This plate closes the drain neck under a crop sprayer's tank and carries two suction hoses; 12,000 are needed a year. Take the centre of its upper, sealing face as datum, z up. An O-ring, 58 mm bore and 2.5 mm cord, is squeezed to 2 mm between plate and neck and presses with about 220 N. The neck is 64 mm outside, with four bayonet ramps out to 70 mm; the one at +x runs from -26 to +17 degrees, and its lower end is at z = 7. A union ring turns 45 degrees to shut, bearing on the plate's underside outside 52 mm diameter. It has a 64.4 mm recess for the plate, 1.5 mm deep, and a 70.5 mm skirt, whose four claws turn above z = 11. The plate must not turn with it. Two polypropylene weld-in elbows, with 11.9 mm spigots and 18 mm flanges, sit at x = ±13, y = -8. Crop chemicals wet everything.

The plate has to seal, hold two elbows and stand still while the ring turns under it. Polypropylene resists the chemicals and welds to the elbows, and a two-part injection mould forms everything without side cores.

The disc is 64 mm across, to drop into the ring's recess, and 3.5 mm thick. Two 12 mm holes take the spigots, tapering half a degree so that they are snug at the flange side.

Two pairs of keys, 2.2 mm wide, stand up 8.5 mm from the sealing face and flank the ramp at +x and the one opposite with 0.3 mm to spare on each side. They overlap the ramps by 1.5 mm in height, so that they meet the neck itself if the plate starts to turn. They stay within 34.7 mm radius, inside the ring's skirt.

One pair of free-standing keys would be too weak to hold the plate. At a friction of 0.3 the ring drags it round with 220 N x 0.3 x 29 mm = 1.9 N m; that would put 65 N on one key, 7 mm above its root, and bend its 2.9 x 2.2 mm section to about 195 MPa, while polypropylene yields near 30. Only the O-ring's grip would be left, and spray can make that slippery. So there are two pairs, and a wall with the keys' radii and foot joins each pair under its ramp, up to z = 6.5, which leaves 0.5 mm below the ramp. Each key takes about 33 N, 0.5 mm above the wall, which bends it to some 10 MPa.

The part in CadQuery (millimetres):

```python
"""Outlet plate."""

import math
import cadquery as cq

BOTH = (1, -1)
DRAFT = 1

RAMP_ENDS = (26, -17)
RAMP_DEPTH = 3
SUMP_D = 70
OUTLET_X = 13
OUTLET_Y = -8
OUTLET_T = 3.5


def lean(length, draft=DRAFT):
    return abs(length) * math.tan(math.radians(draft))


def key(width, height, at, end):
    """Extrudes a rectangle from z = 0 to end; it narrows on the way."""
    by = 2 * lean(end)
    return (
        cq.Workplane("XY", origin=(*at, 0))
        .rect(width, height)
        .workplane(offset=end)
        .rect(width - by, height - by)
        .loft(ruled=True)
    )


def peg(at, d, depth, draft):
    """A round boss, or cored hole, of diameter d at z = 0, narrowing downwards."""
    return cq.Workplane(
        obj=cq.Solid.makeCone(
            d / 2, d / 2 - lean(depth, draft), depth, cq.Vector(*at, 0), cq.Vector(0, 0, -1)
        )
    )


OUTLETS = [(x * OUTLET_X, OUTLET_Y) for x in BOTH]
OUTLET_D = SUMP_D - 2 * RAMP_DEPTH


def make_outlet_plate():  # it carries the hoses, and has to stand still while the union ring turns
    r = OUTLET_D / 2
    plate = peg((0, 0), OUTLET_D, OUTLET_T, DRAFT)
    for at in OUTLETS:
        plate = plate.cut(peg(at, 12, OUTLET_T, 0.5))

    # two pairs of keys flank opposite ramps of the neck
    ends = [-SUMP_D / 2 * math.sin(math.radians(angle)) - math.copysign(1.3, angle) for angle in RAMP_ENDS]
    keys = cq.Workplane("XY")
    for x in BOTH:
        # a wall under the ramp braces both keys
        wall = cq.Workplane("XY", origin=(x * (r - 2), x * sum(ends) / 2, -1.8)).box(
            10, ends[1] - ends[0], 6.5 + 1.8, centered=(True, True, False)
        )
        for y in ends:
            at = (x * (r - 2), x * y)
            wall = wall.union(key(12, 2.2, at, 8.5)).union(key(12, 2.2, at, -1.8))
        keys = keys.add(wall)

    ring = (
        cq.Workplane("XZ")
        .polyline([
            (r - 1, -1.8), (r + 2.6, -1.8), (r + 2.7, 0), (r + 2.5, 8.5),
            (r + 0.4, 8.5), (r + 0.2, 0), (r - 1, 0),
        ])
        .close()
        .revolve(360, (0, 0, 0), (0, 1, 0))
    )
    for wall in keys.vals():
        plate = plate.union(cq.Workplane(obj=wall).intersect(ring))
    return plate


result = make_outlet_plate()
```
